- The face to which users bolt their tools: ISO 9409-1-100-6-M8, so six M8 on a 100 mm circle, a 63 mm H7 recess, an 8 mm dowel hole on that circle, 125 mm outside.
- It turns with the last reducer. Datum: that reducer's output face, z = 0, positive toward the tool.
- Output disc: 79.96 mm across, eight M6 threads on a 48 mm circle.
- The reducer's fixed case is 96 mm across up to z = -5, and has screw heads on a 110 mm circle, up to z = -6.
- Tool face at z = 18, which completes the robot's reach.
- Tool spigots enter the recess by up to 5 mm.
- Torque 120 N m rated, 240 N m peak; 60 kg at the face; 98 N m of bending from belt pressure.
- A two-pin gauge with 4 mm pins must find the axis's zero at the rim. One pin enters the rim at z = 7, opposite the dowel hole; the other enters the fixed housing in line with it, at z = -47.
- Slurry; tools changed often. 1,500 a year.

Frequent tool changes wear threads and recess, so I choose 42CrMo4 over aluminium, turned from bar and blackened; the holes follow on a mill.

The standard fixes the front and the reducer fixes the back. An 80 mm recess, 3 mm deep, centres the flange on the output disc. Its rim then lies at z = -3, still 3 mm clear of the fixed screw heads and 2 mm clear of the case.

The middle has to fit into 18 mm. The tool recess takes 6 mm, which leaves 12 mm: 5.5 mm under each M6 head, 6 mm for the head and 0.5 mm to spare. No head touches a tool's spigot.

At 240 N m each of the eight screws must hold 240 / 0.024 / 8 = 1.25 kN by friction. At a coefficient of 0.15 that needs 8.3 kN of preload, so they should be high-strength screws.

With M8 threads right through the 21 mm rim, a tool screw that enters by 23 mm would meet the fixed case, jam the axis and leave the tool loose. So the threads end at 15 mm, which is ample in this steel, and their drill at 18.75 mm. From there only a 5 mm hole goes on through the rim: chips and slurry can be pushed out, but no M8 screw can reach the case. A screw that is too long still leaves the tool loose, with its head standing off. So the tool face is laser-marked "M8 MAX 15" after blackening, where the tool shields the mark from slurry, and the manual must give the same limit. A 4 mm reamed hole in the rim takes the gauge pin.

CAD program (build123d, mm):

```python
"""Tool flange. Here z counts from the wrist's centre: the reducer's output face, z = 0 in the brief, lies at z = 117."""

import math
from collections import namedtuple
from build123d import *

FLANGE_REACH = 135
LEAD_IN = 0.5
RAMP_ANGLE = 30
AIR_THREAD = 9.73  # G1/8
PITCH = {3: 0.5, 4: 0.7, 5: 0.8, 6: 1, 8: 1.25, AIR_THREAD: 0.907, 10: 1.5, 12: 1.75, 16: 1.5, 20: 1.5, 25: 1.5}
TAP_DRILL = {3: 2.5, 4: 3.3, 5: 4.2, 6: 5, 8: 6.8, AIR_THREAD: 8.8, 10: 8.5, 12: 10.2, 16: 14.5, 25: 23.5}
CLEAR = {3: 3.4, 4: 4.5, 5: 5.5, 6: 6.6, 8: 9, 10: 11, 12: 13.5}
DOWEL = 8
GAUGE_PIN = 4


def polar(radius, angle, centre=(0, 0)):
    return centre[0] + radius * math.cos(math.radians(angle)), centre[1] + radius * math.sin(math.radians(angle))


def ring(circle, count, first=0, centre=(0, 0)):
    return [polar(circle / 2, first + 360 * k / count, centre) for k in range(count)]


Compact = namedtuple("Compact", "outside body case_circle case_screw flange length carrier circle screw count ratio")
FLANGE_REDUCER = Compact(122, 96, 110, 5, (11, 23), 59, 80, 48, 6, 8, 67)
TILT_NOSE = 94
OUTPUT_RECESS = 3
TOOL_FLANGE, TOOL_RECESS, TOOL_SCREWS, TOOL_DOWEL = 125, 63, ring(100, 6), [polar(50, 90)]  # ISO 9409-1-100-6-M8
FLANGE_OUTPUT = TILT_NOSE + FLANGE_REDUCER.flange[1]


def point(side, level, spot=(0, 0)):
    u, v = spot
    return Vector({"X": (level, u, v), "Y": (u, level, v), "Z": (u, v, level)}[side[-1]])


def sign(side):
    return -1 if side[0] == "-" else 1


def seat(side, level, spot=(0, 0), turn=0):
    """A place on a face, with z out of the face."""
    return Location(Plane(point(side, level, spot), point(side, 0, (1, 0)), point(side, sign(side)))) * Rot(0, 0, turn)


def tangents(circles, inset=0):
    """For each corner circle: where the outline meets it, its middle, and where it leaves."""
    circles = [(u, v, r - inset) for u, v, r in circles]
    normals = [math.degrees(math.atan2(b[1] - a[1], b[0] - a[0]) - math.acos((a[2] - b[2]) / math.dist(a[:2], b[:2]))) for a, b in zip(circles, circles[1:] + circles[:1])]
    arcs = []
    for k, (u, v, r) in enumerate(circles):
        turn = (normals[k] - normals[k - 1]) % 360 - 360 * (r < 0)
        arcs.append([polar(r, normals[k - 1] + turn * share, (u, v)) for share in (0, 0.5, 1)])
    return arcs


def outline(circles, inset=0, axis="Z", level=0):
    if len(circles) == 1:
        return Face(Wire.make_circle(circles[0][2] - inset, Plane(seat(axis, level, circles[0][:2]))))
    arcs = [[point(axis, level, p) for p in arc] for arc in tangents(circles, inset)]
    return Face(Wire([edge for a, b in zip(arcs, arcs[1:] + arcs[:1]) for edge in (Edge.make_three_point_arc(*a), Edge.make_line(a[2], b[0]))]))


def block(axis, circles, start, end, inset=0, draft=0, edge=0, root=0):
    """An outline drawn from start to end; it narrows by draft, and is rounded by edge at the end and by root at the start."""
    way = point(axis, math.copysign(1, end - start))
    with BuildPart() as body:
        sketch = outline(circles, inset, axis, start)
        extrude(sketch if sketch.normal_at().dot(way) > 0 else -sketch, abs(end - start), taper=draft)
        for radius, index in ((edge, -1), (root, 0)):
            if radius:
                fillet(body.faces().sort_by(Axis((0, 0, 0), way))[index].edges(), radius)
    return body.part


def turned(axis, profile, centre=(0, 0)):
    """A body of revolution from corners (diameter, level), or (diameter, level, radius)."""
    with BuildPart() as body:
        with BuildSketch(Plane.XZ) as section:
            Polygon(*[(p[0] / 2, p[1]) for p in profile], align=None)
            for d, level, radius in (p for p in profile if len(p) == 3):
                fillet(section.vertices().sort_by_distance((d / 2, level, 0))[0], radius)
        revolve(axis=Axis.Z)
    return body.part.moved(seat(axis, 0, centre))


def chamfered(profile, size=LEAD_IN):
    """A turned section, anticlockwise, with its square outer corners broken."""
    out = []
    for a, b, c in zip(profile[-1:] + profile[:-1], profile, profile[1:] + profile[:1]):
        before, after = (Vector((q[0] - p[0]) / 2, q[1] - p[1]) for p, q in ((a, b), (b, c)))
        if b[0] and before.normalized().cross(after.normalized()).Z > 0.999 and min(before.length, after.length) > 1.9 * size:
            out += [(b[0] + 2 * step.X, b[1] + step.Y) for step in (before.normalized() * -size, after.normalized() * size)]
        else:
            out.append(b)
    return out


def sleeve(bore, outside, start, end):
    return [(bore, start), (outside, start), (outside, end), (bore, end)]


Cut = namedtuple("Cut", "kind side level spots d depth ramp deepest", defaults=[0, math.inf])


def drill_depth(cut):
    return min(cut.deepest, cut.depth + {"tap": 3 * PITCH.get(cut.d, 0), "ream": 0.35 if cut.d == GAUGE_PIN else 2, "drill": 0}[cut.kind])


def drill_size(cut):
    return {"tap": TAP_DRILL.get(cut.d), "ream": cut.d - (0.2 if cut.d < 13 else 0.5), "drill": cut.d}[cut.kind]


def drill_point(d):
    return d / 2 * math.tan(math.radians(20))


def hole_profile(cut):
    if cut.kind == "spot":
        return sleeve(0, cut.d, 0, cut.depth)
    long, wide = (cut.ramp, cut.ramp * math.tan(math.radians(RAMP_ANGLE))) if cut.ramp else (LEAD_IN, LEAD_IN)
    mouth = [(cut.d, -long), (cut.d + 2 * wide, 0), (0, 0)] if cut.kind in ("bore", "ream") else [(cut.d, 0), (0, 0)]
    if cut.kind == "bore":
        return [(0, -cut.depth), (cut.d, -cut.depth), *mouth]
    d, deep = drill_size(cut), drill_depth(cut)
    step = [] if cut.kind == "drill" else [(d, -cut.depth), (cut.d, -cut.depth)]
    return [(0, -deep - drill_point(d)), (d, -deep), *step, *mouth]


def hollows(cut):
    if cut.kind == "slot":
        ends = [(*spot, cut.d / 2) for spot in cut.spots]
        floor, mouth = (cut.level - sign(cut.side) * depth for depth in (cut.depth, LEAD_IN))
        return [block(cut.side, ends, mouth, floor) + block(cut.side, ends, cut.level, mouth, inset=-LEAD_IN, draft=45)]
    hole = turned("Z", hole_profile(cut))
    return [hole.moved(seat(cut.side, cut.level, spot)) for spot in cut.spots]


def machine(cuts):
    """Cuts the holes into the part that is being built."""
    add([hollow for cut in cuts for hollow in hollows(cut)], mode=Mode.SUBTRACT)


def gauge_hole(side, level, spot, depth=4):
    """Each joint has a pair of these, which a two-pin gauge enters when the axis stands at zero"""
    return Cut("ream", side, level, [spot], GAUGE_PIN, depth)


TOOL_FLANGE_BACK, TOOL_SCREW_FACE = FLANGE_OUTPUT - OUTPUT_RECESS, FLANGE_OUTPUT + 5.5
TOOL_FLANGE_SECTION = chamfered([
    (0, FLANGE_OUTPUT), (FLANGE_REDUCER.carrier, FLANGE_OUTPUT), (FLANGE_REDUCER.carrier, TOOL_FLANGE_BACK), (TOOL_FLANGE, TOOL_FLANGE_BACK),
    (TOOL_FLANGE, FLANGE_REACH), (TOOL_RECESS, FLANGE_REACH), (TOOL_RECESS, FLANGE_REACH - 6), (0, FLANGE_REACH - 6),
])
OUTPUT_SCREWS = ring(FLANGE_REDUCER.circle, FLANGE_REDUCER.count)
TOOL_FLANGE_CUTS = [
    Cut("spot", "+Z", TOOL_SCREW_FACE, OUTPUT_SCREWS, 11, 7),
    Cut("drill", "+Z", TOOL_SCREW_FACE, OUTPUT_SCREWS, CLEAR[6], 7),
    Cut("tap", "+Z", FLANGE_REACH, TOOL_SCREWS, 8, 15),  # ends in the rim, so that a long screw can't reach the fixed case; the face is marked M8 MAX 15
    Cut("drill", "+Z", FLANGE_REACH, TOOL_SCREWS, 5, FLANGE_REACH - TOOL_FLANGE_BACK + 1),  # lets chips and slurry out at the back
    Cut("ream", "+Z", FLANGE_REACH, TOOL_DOWEL, DOWEL, 10),
    gauge_hole("-Y", -TOOL_FLANGE / 2, (0, FLANGE_REACH - 11)),
]
section = TOOL_FLANGE_SECTION
cuts = TOOL_FLANGE_CUTS
less = ()

with BuildPart() as part:
    add(turned("Z", section))
    if cuts:
        machine(cuts)
    if less:
        add(less, mode=Mode.SUBTRACT)

result = part.part
```
